A stationary cycle has a hand brake. An upright 12 mm shaft turns a few degrees and swings an arm that presses a pad on a wheel's rim. This part carries the shaft's upper end, and is what the arm gets clamped against.

Take the shaft's axis as datum, with x toward the seat tube. That steel tube is upright, 40 mm across, with its axis at x = 52 mm. A second bearing for the shaft sits on it 212 mm lower. The arm, 6 mm thick, lies on top of your part. At y = -42 mm it has a slot for the M6 stud of a clamping lever; the stud is 12 mm long and passes a 1.6 mm washer first. A pull of 50 N at 156 mm from the shaft puts 50 × 156 / 42 = 186 N on the stud. Dry indoor use, one a year.

Bearing and clamping point lie in one plane, so one flat plate can do both jobs. I laser-cut it from 6 mm S235, which welds to the steel tube.

The outline is drawn taut round a 13 mm radius at the shaft and an 11 mm radius at the stud, which leaves 6.9 mm and 8 mm of steel beside the holes. The end toward the tube is hollowed to a 20 mm radius and meets the tube along some 32 mm, enough for a sound weld.

The shaft's hole is 12.2 mm. It is drilled after welding, in line with the lower bearing, because weld shrinkage would otherwise bind the shaft. The stud's hole is tapped M6. After arm and washer, 12 - 6 - 1.6 = 4.4 mm of thread is left to engage, so the plate's 6 mm takes all of it. Powder coating follows, with both holes plugged: a coat of 0.06 to 0.1 mm a side would take 0.12 to 0.2 mm of the shaft's 0.2 mm clearance, and would clog the thread.

The model, in build123d:

```python
"""Brake quadrant."""

import math
from functools import cache
from build123d import *

SEAT_Y = -20
SEAT_TUBE_D = 40
BRAKE_AT = (-52, SEAT_Y)
BRAKE_D = 12
BRAKE_T = 6
BRAKE_LOCK = 42


def polar(r, angle):
    return r * math.cos(math.radians(angle)), r * math.sin(math.radians(angle))


def hull(*circles):
    """The taut outline round circles (x, y, radius), given anticlockwise; a negative radius is an inside corner."""
    corners = []
    for (x0, y0, r0), (x1, y1, r1) in zip(circles, circles[1:] + circles[:1]):
        out = math.degrees(math.atan2(y1 - y0, x1 - x0) - math.acos((r0 - r1) / math.hypot(x1 - x0, y1 - y0)))
        corners += [Vector(x0, y0) + polar(r0, out), Vector(x1, y1) + polar(r1, out)]
    with BuildSketch(mode=Mode.PRIVATE) as outline:
        with BuildLine():
            for k, (x, y, r) in enumerate(circles):
                Line(corners[2 * k], corners[2 * k + 1])
                TangentArc(corners[2 * k - 1], corners[2 * k], tangent=corners[2 * k - 1] - corners[2 * k - 2])
        make_face()
    return outline.sketch


def plate(outline, thickness, holes=(), windows=()):
    """A flat piece on z = 0, with holes (x, y, diameter) and windows."""
    with BuildPart() as flat:
        with BuildSketch():
            add(outline)
            for x, y, d in holes:
                with Locations((x, y)):
                    Circle(d / 2, mode=Mode.SUBTRACT)
            for window in windows:
                add(window, mode=Mode.SUBTRACT)
        extrude(amount=thickness)
    return flat.part


def brake_lug(rims, holes):
    """Drawn about the brake's shaft; it is hollowed to the seat tube."""
    with BuildSketch() as outline:
        add(hull(*rims, (-BRAKE_AT[0] - 6, -10, 3), (-BRAKE_AT[0] - 6, 10, 3)))
        with Locations((-BRAKE_AT[0], 0)):
            Circle(SEAT_TUBE_D / 2, mode=Mode.SUBTRACT)
        fillet([v for v in outline.vertices() if v.X > 25], 1)
    return plate(outline.sketch, BRAKE_T, [(0, 0, BRAKE_D + 0.2), *holes])


@cache
def make_brake_quadrant():
    return brake_lug([(0, 0, 13), (0, -BRAKE_LOCK, 11)], [(0, -BRAKE_LOCK, 6)])


result = make_brake_quadrant()
```
